- Needed: 20,000 pinions a year for the third compound gear of a steering servo. The pinion turns on a fixed pin and carries a wheel on its upper end.
- Pin: 1.49 mm, hardened and greased.
- Datum: the flange face, 4 mm across, on which the pinion turns.
- It drives a 29-tooth wheel, module 0.3, 20 degrees, profile shift -0.4, at 6.0 mm centres. That wheel lies 0.2 to 2.2 mm above the datum.
- The wheel it carries is 1.3 mm thick, with its underside at 2.5 mm.
- The next gear on the pin rests on its top, at 3.8 mm.
- Torque: 0.10 N m at stall, in both directions; speed up to 940 rpm.

The centre distance and module fix 11 teeth. A shift of +0.4 thickens them at the root. At stall the tooth force is 0.10 / 0.00165, about 61 N. On 2 mm of width, with a form factor of 0.3, that is some 340 MPa, so the pinion is hardened 42CrMo4.

The bore is 1.53 mm, 0.04 mm over the pin, and leaves a rim of 0.63 mm under the teeth. That thin rim raises the stress further and is the part's weak place.

The teeth are hobbed over the whole 3.8 mm. Above 2.5 mm they are turned down to 3.5 mm across, which makes both a shoulder and a toothed seat for the wheel. A smooth seat would have to carry the torque by friction, and squeeze the thin rim harder to do so.

The model, in FreeCAD:

```python
"""Third pinion."""

import math
import FreeCAD as App
import Part
from FreeCAD import Vector

PRESSURE_ANGLE = 20
module, teeth, shift = 0.3, 11, 0.4
free, width, stub, bore = 2.5, 1.3, 3.5, 1.53


def step(distance, angle):
    return Vector(distance * math.cos(math.radians(angle)), distance * math.sin(math.radians(angle)), 0)


def flank(module, teeth, shift):
    """One involute flank from root to tip, as radii and half angles of the tooth in degrees."""
    alpha = math.radians(PRESSURE_ANGLE)
    pitch = module * teeth / 2
    base, root = pitch * math.cos(alpha), pitch + module * (shift - 1.25)
    tip = pitch + module * (shift + 1)
    half = module * (math.pi / 2 + 2 * shift * math.tan(alpha)) / (2 * pitch) + math.tan(alpha) - alpha
    points = []
    for k in range(5):
        r = base + (tip - base) * (k / 4) ** 1.5
        a = math.acos(min(1, base / r))
        points.append((r, math.degrees(half - math.tan(a) + a)))
    return [(root, points[0][1])] + points


def gear_outline(module, teeth, shift):
    """A spur gear with its first tooth on +x."""
    side, pitch = flank(module, teeth, shift), 360 / teeth
    root, tip = side[0][0], side[-1][0]
    edges = []
    for turn in (k * pitch for k in range(teeth)):
        rise, fall = ([step(r, turn + way * a) for r, a in side] for way in (-1, 1))
        sides = []
        for points in (rise, fall):
            curve = Part.BSplineCurve()
            curve.interpolate(points[1:])
            sides.append([Part.LineSegment(points[0], points[1]).toShape(), curve.toShape()])
        edges += sides[0]
        edges.append(Part.Arc(rise[-1], step(tip, turn), fall[-1]).toShape())
        edges += reversed(sides[1])
        edges.append(Part.Arc(fall[0], step(root, turn + pitch / 2), step(root, turn + pitch - side[0][1])).toShape())
    return Part.Face(Part.Wire(edges))


pinion = gear_outline(module, teeth, shift).extrude(Vector(0, 0, free + width))

# The teeth are turned down to the stub; the seam of the ring lies in a tooth gap
ring = Part.makeCylinder(stub, width, Vector(0, 0, free)).cut(Part.makeCylinder(stub / 2, width, Vector(0, 0, free)))
ring.rotate(Vector(0, 0, 0), Vector(0, 0, 1), 180)
pinion = pinion.cut(ring)
pinion = pinion.cut(Part.makeCylinder(bore / 2, free + width))

result = pinion
Part.show(result)
```
